- Five 30 mm shafts leave oil-filled housings on a boring mill: four feed outputs at 339 rpm and one handwheel shaft. At each, this part closes the bore, keeps a ball bearing in place and holds a 30 x 47 x 7 shaft seal.
- Datum: the housing's outer face. The bore is 62 mm, and the bearing, 62 mm outside, starts 9 mm in. On the feed outputs a 36 mm shaft collar turns between 3 and 9 mm deep.
- M5 threads lie on a 78 mm circle, three to a shaft. At the handwheel they are in the housing; at the outputs they are in a clutch magnet 25 mm behind the face, reached through clear holes.
- Output axes lie in pairs 96 mm apart, in openings that reach 48 mm from each axis. A coupling turns 30 mm in front of the face.
- Hand feed can push the bearing outward: 200 N at 125 mm radius, on a 45 degree gear of 42.4 mm pitch radius, gives 590 N.
- 100 a year.

One turned C45 piece serves all five places, because the bore, bearing depth and screw circle are the same.

- **Spigot:** 61.95 mm in the 62 mm bore centres the seal on the shaft. It is 9 mm long, so its end meets the bearing as the flange meets the housing.
- **Recess:** the spigot is bored to 52 mm, so it touches only the bearing's outer ring and clears the 36 mm collar by 8 mm all round. The recess ends 1 mm beyond the collar.
- **Seal seat:** 47 mm wide and 7.5 mm deep, open to the outside, so a worn seal can be reached with the cover in place. The 38 mm hole behind it leaves a 4.5 mm shoulder to press against. A sharp mouth can shave the seal on its way in, so the seat has a lead-in chamfer 1 mm long at 20 degrees to the axis, which leaves 6.5 mm of full bore.
- **Flange:** 90 x 10 mm. Neighbours 96 mm apart keep 6 mm between them.
- **Screws:** three 5.5 mm holes. At the outputs, long M5 screws hold cover and magnet together. The 590 N hand thrust is about 200 N a screw.

The flange is bedded on sealant. The long screws at the outputs need it under their heads too, as their clear holes lead to the oil round the magnet.

CAD program (FreeCAD, mm):

```python
"""Seal cover. Its spigot holds a 6206 bearing, and its face a shaft seal."""

import math
import FreeCAD as App
import Part
from FreeCAD import Vector

UP = Vector(0, 0, 1)
PLAY = 0.05  # the spigot's, in the housing's bore
SEAL_COVER_T = 10
SEAL_SPIGOT = 9
SEAL_D, SEAL_LEAD_IN = 47, (1, 20)  # the seal's seat, and the length and angle of the chamfer at its mouth


def at_angle(radius, angle):
    return (radius * math.cos(math.radians(angle)), radius * math.sin(math.radians(angle)))


def spun(profile):
    """A solid of revolution about z from (radius, z) points."""
    points = [Vector(r, 0, z) for r, z in profile]
    face = Part.Face(Part.makePolygon(points + points[:1]))
    return face.revolve(Vector(0, 0, 0), UP, 360)


def turned(start, *steps, edge=0):
    """Steps of (diameter, up to z) from z = start, with a chamfer on both ends."""
    profile, z = [], start
    for d, end in steps:
        profile += [(d / 2, z), (d / 2, end)]
        z = end
    if edge:
        first, last = profile[0][0], profile[-1][0]
        profile = [(first - edge, start), (first, start + edge), *profile[1:-1], (last, z - edge), (last - edge, z)]
    return spun([(0, start), *profile, (0, z)])


CLEARANCE = {4: 4.5, 5: 5.5, 6: 6.6, 8: 9, 10: 11, 12: 13.5, 16: 17.5, 24: 26}


def ring(d, count, z, start=45):
    return [Vector(*at_angle(d / 2, start + 360 * k / count), z) for k in range(count)]


SEAL_COVER_SCREWS = ring(78, 3, -SEAL_COVER_T, 0)

cover = turned(-SEAL_COVER_T, (90, 0), (62 - PLAY, SEAL_SPIGOT), edge=0.5)
bore = turned(-SEAL_COVER_T, (SEAL_D, -2.5), (38, 2), (52, SEAL_SPIGOT))
long, angle = SEAL_LEAD_IN
mouth = spun([(0, -SEAL_COVER_T), (SEAL_D / 2 + long * math.tan(math.radians(angle)), -SEAL_COVER_T), (SEAL_D / 2, long - SEAL_COVER_T), (0, long - SEAL_COVER_T)])
holes = [Part.makeCylinder(CLEARANCE[5] / 2, SEAL_COVER_T, seat, UP) for seat in SEAL_COVER_SCREWS]
cover = cover.cut([bore, mouth, *holes]).removeSplitter()

result = cover
Part.show(result)
```
